This tapered piece joins a toy robot's shoulder to its arm and must hold both at the right angle to each other. Take the centre of the shoulder's ring as origin, with z pointing away from the arm: the ring reaches from z = -3.3 to 3.3, with a bore of 32.8 mm and end faces 35.3 mm across; a dome's spigot fills the bore down to z = 0.1 and has notches at +x and -x, 4.1 mm wide, up to z = 2.4; the arm ends at z = -11.45 in a face 23.2 mm across, its axis shifted to y = 3, with a round stub 16.8 mm across up to z = -7.8 and one key on it, 2.4 mm wide and 1.1 mm proud, toward +x on left arms and -x on right ones. Opposite the key, the arm is cut flat to lie against the body, which leaves little more than half of face and stub: at z = -10 the stub ends 1.2 mm past its axis. A tongue on the arm is also screwed to the body, 22 mm below the stub. The tapered piece carries up to 70 N when a child pulls the arm; 100,000 a year are wanted, one form for both sides if possible.

Ring and arm aren't in line, so the cuff is a leaning cone: 34 mm across under the ring and 24.6 mm at the arm, with its middle shifting by 3 mm on the way. A leaning piece can be fitted wrongly, so its angle has to be forced.

Upward, a spigot of 32.6 mm enters the ring, and two dogs, 4 mm wide, rise to z = 2.2 into the dome's notches. Downward, a 2 mm floor has a 17 mm bore for the stub, with a keyway 2.5 mm wide on each side. A left arm's key uses one keyway and a right arm's the other, so one mould serves both. Dogs and key have 0.05 mm of play a side. Cuff and dome each fit half a turn round too, though, so a jig for each side must take arm and dome in their right places only while the cement sets: a turned cuff puts the ring 6 mm out.

Cement holds it. The smaller joint is the one round the stub, of which the arm's flat leaves about 196°: 2π x 8.4 x 1.6 x 196/360 less one keyway is about 42 mm², and 70 N loads that at 1.7 MPa. The arm's tongue takes a sideways pull, which would otherwise bend this joint.

It is moulded in ABS and hollow, with walls of about 2 mm and 1.3 mm at the spigot.

The model, in CadQuery:

```python
"""Shoulder cuff. Dogs and keyways let it go on in two ways only, which give the left and the right arm"""

import math
import cadquery as cq

TRIM_WALL = 2  # of the floor
DRAFT = 0.6  # degrees: of the hollow in the spigot
LEAD_IN = 0.4  # on the dogs
DOME_R = 17.5
BAND_H = 6.6
CUFF_R = 12.3
CUFF_H = 11.3
SPIGOT_R = 16.3
STUB_R = 8.4
CUFF_DOG, STUB_KEY, CLOCK_PLAY = (4, 2.2), (2.4, 1.1), 0.05  # width and height: dogs clock the dome on the cuff, a key the cuff on the arm
ARM_Y = 3  # the arm's axis lies this far from the ring's, and the cuff leans over to it


def tan(degrees):
    return math.tan(math.radians(degrees))


def turned(*points):
    """A solid of revolution about z from corner points (radius, z)."""
    return cq.Workplane("XZ").polyline(points).close().revolve(360, (0, 0, 0), (0, 1, 0))


def leaning(*rings):
    """A cone of the cuff from circles (radius, z), whose middles lead from the band's back to the arm's."""
    wires = [
        cq.Wire.makeCircle(r, cq.Vector(0, ARM_Y * (-z - BAND_H / 2) / (CUFF_H - BAND_H / 2), z), cq.Vector(0, 0, 1))
        for r, z in rings
    ]
    return cq.Workplane(obj=cq.Solid.makeLoft(wires))


top, low, floor = -BAND_H / 2, -CUFF_H, TRIM_WALL - CUFF_H
inner, bore = SPIGOT_R - 1.3, STUB_R + 0.1
half, high = CUFF_DOG[0] / 2, CUFF_DOG[1]

dogs = (
    cq.Workplane("YZ")
    .polyline([(-half, top), (half, top), (half, high - LEAD_IN), (half - LEAD_IN, high), (LEAD_IN - half, high), (-half, high - LEAD_IN)])
    .close()
    .extrude(DOME_R, both=True)
    .intersect(turned((0, high), (SPIGOT_R - 0.3, high), (SPIGOT_R, high - LEAD_IN), (SPIGOT_R, top), (0, top)))
)

spigot = turned((0, -0.1), (SPIGOT_R - 0.3, -0.1), (SPIGOT_R, -0.5), (SPIGOT_R, top), (0, top))
hollow = cq.Solid.makeCone(inner, inner + (high - top) * tan(DRAFT), high - top, cq.Vector(0, 0, top), cq.Vector(0, 0, 1))
arm_hole = turned((0, floor), (bore, floor), (bore, 0.4 - CUFF_H), (bore + 0.4, -CUFF_H), (0, -CUFF_H)).translate((0, ARM_Y, 0))
keyways = cq.Workplane("XY", origin=(0, ARM_Y, -CUFF_H)).box(
    2 * (STUB_R + STUB_KEY[1] + 0.2), STUB_KEY[0] + 2 * CLOCK_PLAY, TRIM_WALL, centered=(True, True, False)
)

cuff = (
    leaning((DOME_R - 0.5, top), ((DOME_R + CUFF_R) / 2 + 0.3, (top + low) / 2), (CUFF_R, low))
    .union(spigot)
    .union(dogs)
    .cut(cq.Workplane(obj=hollow))
    .cut(leaning((inner, top), (inner - 1.2, (top + floor) / 2), (CUFF_R - 1, floor)))
    .cut(arm_hole)
    .cut(keyways)
)

result = cuff
```
